The fork ends a robot's forearm and carries a tilting tool head. Origin at the wrist centre; x back along the forearm, y along the tilt axis.

- Forearm: face at x = 230, register 66 mm across and 5 deep, eight M5 on an 86 mm circle.
- Far side: reducer on a face at y = 52, pilot 64 mm, eight M3 on 72 mm.
- Near side: bearing 75 mm outside, y = −46 to −53; lip seal 68 mm outside.
- Between them: a head 76 mm wide, tilting ±140°. Its 63 mm tool flange reaches 108 mm out; the reducer behind it is 80 mm across, 52 to 60 mm out.
- Motors across the fork: 60 mm square at x = 165, face y = 52; 40 mm square at x = 112.5, face y = −52. Both are 96 mm long at most; belts run outside.
- Side covers seal at y = ±61.
- Also fixed to it: each motor's plate, by four M4 at z = ±36; the 60 mm motor's connector block, at x = 152 on the face y = −52, by two M4 72 mm apart; a socket for the tool's lines, on the roof at x = 161, z = 55, in a 20 mm hole between two M3 33 mm apart; the earth wire, by an M4 at x = 167, z = 36 on the face y = −52; a clip for the tool's leads, by an M4 on top of the near cheek at x = 51. A 4 mm pin at y = 43 locates the forearm. A 5 mm slot across the top of the near cheek at x = 0 takes the key that masters the tilt axis.
- Peak torques: 98 N m about x, 51 about y.
- Each kilogram costs the shoulder 12 N m. IP65. 1,500 a year.

Weight counts here, and the shape is a hollow box with two cheeks. A356, sand cast over one core, gives it in one piece, with a roof and floor of about 7.5 mm and ramps of 5 mm. The core is held through the openings at both cheeks and the forearm end, which are needed anyway.

Reducer and bearing share the tilt axis, so both seats are bored in one set-up. The cheeks' inner faces stand at 42 mm, 4 mm clear of the head's sides. The head's 80 mm reducer passes them with about 2.5 mm, draft included; between the head's sides and the boss round the lip seal 1.5 mm remain. Behind the reducer's screws a low boss makes the cheek 11 mm thick, so the M3 threads stay blind and sealed.

Belt pockets are milled 9 mm deep, from the cover faces at 61 mm to the motor faces at 52. The motors lie side by side in the bay behind the head.

At 140° the tool flange's edge swings back over the fork. The body therefore starts low at x = 77 and ramps up to full height at about x = 112, which lets the edge pass with about 2 mm to spare.

The model, in build123d:

```python
"""Wrist fork."""

import math
from bisect import bisect
from functools import cache
from itertools import accumulate
from typing import NamedTuple
from build123d import *

UP, DOWN, FAR, NEAR, REAR, FRONT = map(Vector, ((0, 0, 1), (0, 0, -1), (0, 1, 0), (0, -1, 0), (1, 0, 0), (-1, 0, 0)))
ORIGIN = Vector(0, 0, 0)
PITCH = {3: 0.5, 4: 0.7, 5: 0.8, 6: 1, 8: 1.25, 10: 1.5, 12: 1.75, 16: 1.5, 20: 1.5, 25: 1.5, 40: 1.5}
LEAD_IN = 0.5  # chamfer of seats, spigots and shaft ends
PILOT_PLAY = 0.04  # off the diameter of a spigot
DRILL_POINT = 140
LIGHT_STOCK = 2
DRAFT = math.tan(math.radians(1.5))
ZERO_WIDE = 5  # each axis but the first is mastered with a key of this width, laid in a slot of both its links
FINE_GROOVE = (2, 1.15)


class Holes(NamedTuple):
    """Like holes: their mouths, the way out of the metal, and how they are cut (drilled, tapped, reamed, bored, sunk or grooved)."""
    at: list
    way: Vector
    d: float
    depth: float
    kind: str = "drilled"
    over: float = 0  # metal cleared above the mouth


class Slot(NamedTuple):
    """A mastering slot: the ends of the cutter's way along its floor, the way out of the metal, and its height."""
    start: Vector
    end: Vector
    way: Vector
    high: float


class Reducer(NamedTuple):
    """A reducer's outside: z runs from the input side to the output face."""
    outer: float
    pilot: float
    flange: tuple
    case_screws: tuple  # circle, count, thread
    sunk: float
    output: float
    length: float
    output_screws: tuple
    hub: float  # the input shaft's diameter


def plane(origin, way):
    return Plane(origin, x_dir=FAR if abs(way.X) > 0.9 else REAR, z_dir=way)


def ring(centre, way, circle, count, first=None):
    """Evenly spaced points; they straddle the plane's x unless the first one's angle is given."""
    first = 180 / count if first is None else first
    return [plane(centre, way).from_local_coords(Vector(circle / 2, 0).rotate(Axis.Z, first + 360 * k / count)) for k in range(count)]


def pilot_groove(seat, pilot):
    """The counterbore that squeezes a thin O-ring onto a pilot."""
    return Holes(seat.at, seat.way, pilot + 2 * FINE_GROOVE[1], FINE_GROOVE[0], "bored")


SHOULDER_OFFSET = 150
SHOULDER_HEIGHT = 450
ARM_LENGTH = 610
ELBOW_OFFSET = 125
FOREARM_LENGTH = 650
AXIS2 = Vector(-SHOULDER_OFFSET, 0, SHOULDER_HEIGHT)
AXIS3 = AXIS2 + UP * ARM_LENGTH
AXIS4 = AXIS3 + UP * ELBOW_OFFSET
WRIST = AXIS4 + FRONT * FOREARM_LENGTH
WAVE_25 = Reducer(110, 90, (13, 29), (102, 12, 4), 0, 85, 37, (50, 8, 5), 44)  # its output turns on a roller row of 85
WAVE_20_FLAT = Reducer(80, 64, (0, 6), (72, 8, 3), 0, 48, 28, (26, 6, 5), 50)
EARTH_THREAD = (4, 6.2, "tapped")
NOSE_FACE = -140
AXIS4_LOCAL = UP * ELBOW_OFFSET
REDUCER4_SEAT = Holes([AXIS4_LOCAL + REAR * NOSE_FACE], FRONT, WAVE_25.outer, 19, "bored")
REDUCER4_WAY = Holes([REDUCER4_SEAT.at[0] + REAR * REDUCER4_SEAT.depth], FRONT, WAVE_25.pilot + 1, 15, "sunk")
REDUCER4 = plane(AXIS3 + REDUCER4_WAY.at[0] + REAR * WAVE_25.flange[0], FRONT)
BELT5_CENTRES = 165
BELT6_CENTRES = 112.5
PLATE5 = ([(-30, -41, 3), (5, -41, 3), (14, -31, 3), (31, -31, 5), (31, 31, 5), (14, 31, 3), (5, 41, 3), (-30, 41, 3)], [(x, s * 36) for x in (-21, -3) for s in (-1, 1)])
PLATE6 = ([(-21, -41, 4), (21, -41, 4), (21, 41, 4), (-21, 41, 4)], [(x, s * 36) for x in (-4, 12) for s in (-1, 1)])
TUBE_LENGTH = 262
TUBE_RIBS = 8
TUBE_REGISTER, TUBE_CIRCLE = (66, 5), 86
OUTPUT4 = REDUCER4.offset(WAVE_25.length - 3)
TUBE_START = OUTPUT4.offset(16)
FORK_BACK = TUBE_START.origin.X - TUBE_LENGTH - WRIST.X
FORK = [(-60, 75, 52, 6), (60, 75, 52.5, 6), (160, 75, 52.5, 6), (182, 75, 52, 6), (195, 72, 51.5, 5), (207, 62, 51, 3.4), (218, 53, 50.5, 2.3), (226, 50.5, 50.5, 2), (FORK_BACK + 6, 50.5, 50.5, 2)]  # x, half width, half height, fullness
CHEEK_INNER, CHEEK_FLOOR, CHEEK_FACE = 42, 52, 61
THROAT, RAMP = (77, 12), (111, 51)  # x and z where the fork's throat ends and where its ramp runs out
FORK_WALL, FORK_BORE = 5, 56
COVER_RIM = [(-50, 0, 150), (-46, -49, 22), (203, -49, 24), (206, 0, 150), (203, 49, 24), (-46, 49, 22)]
COVER_SCREWS = [(x, s * z) for x, z in ((-34, 39), (72, 45), (185, 41)) for s in (-1, 1)]
BELT_POCKET = [(-41.5, -41.5, 41.4), (171, -41.5, 6), (180, -32.5, 4), (198, -32.5, 7), (198, 32.5, 7), (180, 32.5, 4), (171, 41.5, 6), (-41.5, 41.5, 41.4)]
MOTOR5_AT, MOTOR6_AT = Vector(BELT5_CENTRES, CHEEK_FLOOR, 0), Vector(BELT6_CENTRES, -CHEEK_FLOOR, 0)
COVER_TAPS_WRIST = [Holes([Vector(x, 0, z) + way * CHEEK_FACE for x, z in COVER_SCREWS], way, 3, 7, "tapped") for way in (FAR, NEAR)]
REDUCER5_BOSS = 11  # the far cheek's thickness under the reducer's screws
REDUCER5_SEAT = Holes([FAR * CHEEK_FLOOR], FAR, WAVE_20_FLAT.pilot, REDUCER5_BOSS + 1, "bored")
CASE5_TURN = 180 / WAVE_20_FLAT.case_screws[1]  # the case is turned by half a pitch, so that the belt's runs pass between its screws
CASE5_TAPS = Holes([p.rotate(Axis.Y, -CASE5_TURN) for p in ring(FAR * CHEEK_FLOOR, FAR, *WAVE_20_FLAT.case_screws[:2])], FAR, 3, 7, "tapped")
REDUCER5_GROOVE = pilot_groove(REDUCER5_SEAT, WAVE_20_FLAT.pilot)
BEARING_6712 = (60, 75, 7)
CHEEK_SEAL = (55, 68, 6)
CHEEK_BEARING_SEAT = Holes([NEAR * CHEEK_FLOOR], NEAR, BEARING_6712[1], 6.5, "bored")  # the outer ring slides in it
CHEEK_SEAL_SEAT = Holes([NEAR * (CHEEK_FLOOR - CHEEK_BEARING_SEAT.depth)], NEAR, CHEEK_SEAL[1], CHEEK_SEAL[2] + 1, "bored")
CHEEK_SEAL_AT = CHEEK_SEAL_SEAT.at[0] + FAR * CHEEK_SEAL[2]
PLATE5_TAPS, PLATE6_TAPS = (Holes([at + Vector(u, 0, v) for u, v in p[1]], way, 4, 13, "tapped") for at, p, way in ((MOTOR5_AT, PLATE5, FAR), (MOTOR6_AT, PLATE6, NEAR)))
FORK_TAPS = Holes(ring(REAR * FORK_BACK, REAR, TUBE_CIRCLE, TUBE_RIBS), REAR, 5, 11, "tapped")
FORK_DOWEL = Holes([Vector(FORK_BACK, TUBE_CIRCLE / 2, 0)], REAR, 4, 6, "reamed")
FORK_SPIGOT = (TUBE_REGISTER[0] - PILOT_PLAY, 4)
FORK_ZERO = Slot(Vector(0, -56, 48), Vector(0, -38, 48), UP, 6)
CHEEK_TAP = Holes([Vector(51, -49, 53)], UP, 4, 7, "tapped")  # for a clip of the tool's leads
LEAD_PASSAGE = [(190, -28), (216, -24, 4), (211, -39, 6), (198, -53), (190, -53)], 21  # from the neck to the near belt pocket: x and y, half height
WRIST_JUNCTION_AT = Vector(152, -CHEEK_FLOOR, 0)
WRIST_JUNCTION_TAPS = Holes([WRIST_JUNCTION_AT + UP * s * 36 for s in (-1, 1)], NEAR, 4, 13, "tapped")
FORK_EARTH = Holes([Vector(167, -CHEEK_FLOOR, 36)], NEAR, *EARTH_THREAD)
USER_AT = Vector(161, 0, 55)
USER_FLANGE = (26, 46, 3)
USER_WAY = Holes([USER_AT], UP, 20, 12)
USER_TAPS = Holes([USER_AT + FAR * s * 16.5 for s in (-1, 1)], UP, 3, 7, "tapped")


def corners(points):
    """A polygon's corners (x, y, radius) as (start, middle, end) of their arcs; the three coincide where it is sharp."""
    out = []
    for before, here, after in zip([points[-1], *points], points, [*points[1:], points[0]]):
        p = Vector(*here[:2])
        u, v = (Vector(*before[:2]) - p).normalized(), (Vector(*after[:2]) - p).normalized()
        radius, half = here[2] if len(here) > 2 else 0, math.radians(u.get_angle(v)) / 2
        run = radius / math.tan(half)
        out.append((p + u * run, p + (u + v).normalized() * (radius / math.sin(half) - radius), p + v * run) if radius else (p, p, p))
    return out


def sketch(points, on=Plane.XY):
    """A face from corners (x, y) or (x, y, radius)."""
    arcs, edges = corners(points), []
    for (a, m, b), (c, _, _) in zip(arcs, [*arcs[1:], arcs[0]]):
        if (a - b).length > 1e-6:
            edges.append(Edge.make_three_point_arc(a, m, b))
        if (b - c).length > 1e-6:
            edges.append(Edge.make_line(b, c))
    return on * Face(Wire(edges))


def oblong(x0, x1, y0, y1, radius=0):
    return [(x0, y0, radius), (x1, y0, radius), (x1, y1, radius), (x0, y1, radius)]


def centred(wide, high, radius, x=0, y=0):
    return oblong(x - wide / 2, x + wide / 2, y - high / 2, y + high / 2, radius)


def inset(points, by):
    """The same corners, with every side moved inward."""
    sense = math.copysign(1, sum(a[0] * b[1] - b[0] * a[1] for a, b in zip(points, [*points[1:], points[0]])))
    out = []
    for before, here, after in zip([points[-1], *points], points, [*points[1:], points[0]]):
        p = Vector(*here[:2])
        u, v = (p - Vector(*before[:2])).normalized(), (Vector(*after[:2]) - p).normalized()
        q = p + UP.cross(u + v) * (sense * by / (1 + u.dot(v)))
        radius = here[2] if len(here) > 2 else 0
        out.append((q.X, q.Y, max(radius - by * sense * math.copysign(1, u.cross(v).Z), 0.5) if radius else 0))
    return out


def at_z(z):
    return Plane.XY.offset(z)


def at_y(y):
    """A sketch plane across y, with x and z as its axes."""
    return Plane.XZ.offset(-y)


def at_x(x):
    """A sketch plane across x, with y and z as its axes."""
    return Plane.YZ.offset(x)


def drafted(points, on, levels):
    """An outline lofted straight through (level, inset) pairs."""
    return Solid.make_loft([sketch(inset(points, by), on(level)).outer_wire() for level, by in levels], ruled=True)


def spun(points, on=Plane.XY):
    """A profile (radius, z) turned about the plane's z."""
    return on * Solid.revolve(sketch(points, Plane.XZ), 360, Axis.Z)


def rod(d, z0, z1, on=Plane.XY, d1=None):
    return spun([(0, z0), (d / 2, z0), ((d1 or d) / 2, z1), (0, z1)], on)


def block(x0, x1, y0, y1, z0, z1):
    return Solid.make_box(x1 - x0, y1 - y0, z1 - z0, Plane((x0, y0, z0)))


def remove(*solids):
    add(list(solids), mode=Mode.SUBTRACT)


def hole_profile(h):
    r, point = h.d / 2, 1 / math.tan(math.radians(DRILL_POINT / 2))
    mouth = [(0, h.over), (r + LEAD_IN, h.over), (r + LEAD_IN, 0), (r, -LEAD_IN)] if h.kind in ("bored", "reamed") else [(0, h.over), (r, h.over)]
    if h.kind == "grooved":
        return oblong(r - FINE_GROOVE[0] / 2, r + FINE_GROOVE[0] / 2, -h.depth, 0)
    if h.kind in ("bored", "sunk"):
        floor = [(r, -h.depth), (0, -h.depth)]
    elif h.kind == "drilled":
        floor = [(r, -h.depth), (0, -h.depth - r * point)]
    else:
        core, deep = pilot_drill(h)
        floor = [(r, -h.depth), (core / 2, -h.depth), (core / 2, -deep), (0, -deep - core / 2 * point)]
    return list(dict.fromkeys(mouth + floor))


def pilot_drill(h):
    """The drill that goes before a tap or reamer, and its depth."""
    return (round(h.d - PITCH[h.d] + 0.01, 1), h.depth + 2 * PITCH[h.d]) if h.kind == "tapped" else (round(h.d - (0.2 if h.d < 13 else 0.5), 1), h.depth + 1)


def drill(*groups):
    for h in groups:
        cutter = spun(hole_profile(h))
        remove(*(plane(p, h.way) * cutter for p in h.at))


def mill_slots(*slots):
    half = ZERO_WIDE / 2
    for s in slots:
        outline = oblong(-half, (s.end - s.start).length + half, -half, half, half - 0.01)
        extrude(sketch(outline, Plane(s.start, x_dir=s.end - s.start, z_dir=s.way)), s.high, dir=s.way, mode=Mode.SUBTRACT)


def section(x, y0, y1, z0, z1, n, mid, slope):
    """The outline across X at x: widest at height mid, from where both halves lean in by the draft. n: 2 an ellipse, 6 nearly square, above and below."""
    y, half, edges = (y0 + y1) / 2, (y1 - y0) / 2, []
    for high, power in zip((z1 - mid, z0 - mid), n):
        lean = min(slope * abs(high), 0.6 * half)
        turns = [k * math.pi / 400 for k in range(401)]
        rise = [abs(math.sin(t)) ** (2 / power) if 0 < k < 400 else 0 for k, t in enumerate(turns)]
        fine = [(y + (half - lean * r) * math.copysign(abs(math.cos(t)) ** (2 / power), math.cos(t)), mid + high * r) for t, r in zip(turns, rise)]
        run = [0, *accumulate(math.dist(a, b) for a, b in zip(fine, fine[1:]))]
        spots = [(bisect(run, s := run[-1] * k / 16) - 1, s) for k in range(1, 16)]
        points = [fine[0], *([a + (b - a) * (s - run[i]) / (run[i + 1] - run[i]) for a, b in zip(fine[i], fine[i + 1])] for i, s in spots), fine[-1]]
        ways = [Vector(0, -lean, way * high).normalized() * (run[-1] / 16) for way in (1, -1)]
        edges.append(Edge.make_spline([Vector(x, *p) for p in points], ways, parameters=list(range(17)), scale=False))
    return Wire(edges)


def even(rows, count):
    """Rows at even steps, on curves that pass through the given ones and never overshoot them."""
    steps = [math.hypot(b[0] - a[0], max(abs(v - u) for u, v in zip(a[1:5], b[1:5]))) for a, b in zip(rows, rows[1:])]
    rates = [[(v - u) / h for u, v in zip(a, b)] for a, b, h in zip(rows, rows[1:], steps)]
    slopes = [rates[0], *([2 * p * q / (p + q) if p * q > 0 else 0 for p, q in zip(a, b)] for a, b in zip(rates, rates[1:])), rates[-1]]
    out = []
    for i in range(count):
        s, k = i * sum(steps) / (count - 1), 0
        while k < len(steps) - 1 and s > steps[k]:
            s, k = s - steps[k], k + 1
        t, h = s / steps[k], steps[k]
        out.append([(1 + 2 * t) * (1 - t) ** 2 * a + t * (1 - t) ** 2 * h * p + t * t * (3 - 2 * t) * b + t * t * (t - 1) * h * q for a, b, p, q in zip(rows[k], rows[k + 1], slopes[k], slopes[k + 1])])
    return out


def body(rows, mid, on=Plane.XY, count=14, slope=DRAFT):
    """A smooth solid along the plane's x through rows (x, y0, y1, z0, z1, n above, n below), parted at z = mid."""
    return Solid.make_loft([on * section(*r[:5], r[5:7], mid, slope) for r in even(rows, count)])


def throat(by):
    """The side outline of what lies behind the fork's throat, moved in by a wall."""
    (x0, z0), (x1, z1) = THROAT, RAMP
    far = x1 + (x1 - x0) / (z1 - z0) * 12
    return inset([(x0 - 0.5, 0, 30), (x0, -z0, 10), (far, -z1 - 12), (300, -z1 - 12), (300, z1 + 12), (far, z1 + 12), (x0, z0, 10)], by)


def user_outline(by=0):
    wide, long, _ = USER_FLANGE
    return inset(centred(wide, long, wide / 2 - 1, USER_AT.X, USER_AT.Y), by)


@cache
def fork_outside():
    side = CHEEK_FACE + LIGHT_STOCK
    with BuildPart() as gap:
        extrude(sketch([(-CHEEK_INNER, 0), (-CHEEK_INNER - 60 * DRAFT, -60), (CHEEK_INNER + 60 * DRAFT, -60), (CHEEK_INNER, 0), (CHEEK_INNER + 60 * DRAFT, 60), (-CHEEK_INNER - 60 * DRAFT, 60)], at_x(-70)), 200, dir=REAR)
        extrude(sketch(throat(0), at_y(0)), 50, both=True, mode=Mode.SUBTRACT)
    with BuildPart() as part:
        add(body([(x, -wide, wide, -high, high, n, n) for x, wide, high, n in FORK], 0, count=24))
        nose = [(COVER_RIM[0][0] - 0.5, 0, 150), (COVER_RIM[1][0], -54, 28), (300, -54), (300, 54), (COVER_RIM[1][0], 54, 28)]
        extrude(sketch(nose, at_y(0)), side, both=True, mode=Mode.INTERSECT)
        remove(gap.part)
        add(rod(CHEEK_SEAL[1] + 9, 0, CHEEK_SEAL[2] + 1, plane(CHEEK_SEAL_AT, NEAR)))  # boss for the lip seal
        add(rod(WAVE_20_FLAT.outer, 0, REDUCER5_BOSS, plane(REDUCER5_SEAT.at[0], NEAR)))  # boss for the reducer's screws
        add(drafted(user_outline(-1), at_z, [(48, -2), (USER_AT.Z + LIGHT_STOCK, 0)]))  # pad for the user socket
        add(rod(13, -6, 0, plane(CHEEK_TAP.at[0], UP), 11))
    return part.part


@cache
def fork_room():
    """The core: motor bay, belt pockets and the way to the tube"""
    with BuildPart() as part:
        extrude(sketch(oblong(60, 197, -31.5, 31.5, 3), at_y(0)), 70, both=True)
        add(body([(60, -42, 42, -45, 45, 8, 8), (190, -42, 42, -45, 45, 8, 8), (203, -38, 38, -42, 42, 4, 4), (214, -28, 28, -28, 28, 2, 2)], 0, count=20, slope=0))
        extrude(sketch(throat(FORK_WALL), at_y(0)), 80, both=True, mode=Mode.INTERSECT)
        add(rod(FORK_BORE + 2, 205, FORK_BACK + 12, plane(ORIGIN, REAR), FORK_BORE))
        outline, half = LEAD_PASSAGE
        extrude(sketch(outline), half, both=True)
        for way in (FAR, NEAR):
            extrude(sketch(inset(BELT_POCKET, 1.5), at_y(way.Y * (CHEEK_FLOOR + 1.5))), 18, dir=way)
            add(rod(REDUCER5_SEAT.d - 4, 35, 60, plane(ORIGIN, way)))
    return part.part


with BuildPart() as part:
    add(fork_outside())
    remove(fork_room())
    for way in (FAR, NEAR):  # machined faces and pockets
        extrude(sketch(oblong(-70, 230, -60, 60), at_y(way.Y * CHEEK_FACE)), 10, dir=way, mode=Mode.SUBTRACT)
        extrude(sketch(BELT_POCKET, at_y(way.Y * CHEEK_FLOOR)), 12, dir=way, mode=Mode.SUBTRACT)
    d, high = FORK_SPIGOT
    remove(spun([(d / 2, 0), (60, 0), (60, 10), (0, 10), (0, high), (d / 2 - LEAD_IN, high), (d / 2, high - LEAD_IN)], plane(REAR * FORK_BACK, REAR)))
    remove(block(130, 190, -40, 40, USER_AT.Z, 60))
    drill(REDUCER5_SEAT, REDUCER5_GROOVE, CASE5_TAPS, CHEEK_BEARING_SEAT, CHEEK_SEAL_SEAT, PLATE5_TAPS, PLATE6_TAPS, *COVER_TAPS_WRIST, FORK_TAPS, FORK_DOWEL)
    drill(USER_WAY, USER_TAPS, CHEEK_TAP, WRIST_JUNCTION_TAPS, FORK_EARTH)
    mill_slots(FORK_ZERO)

result = part.part
```
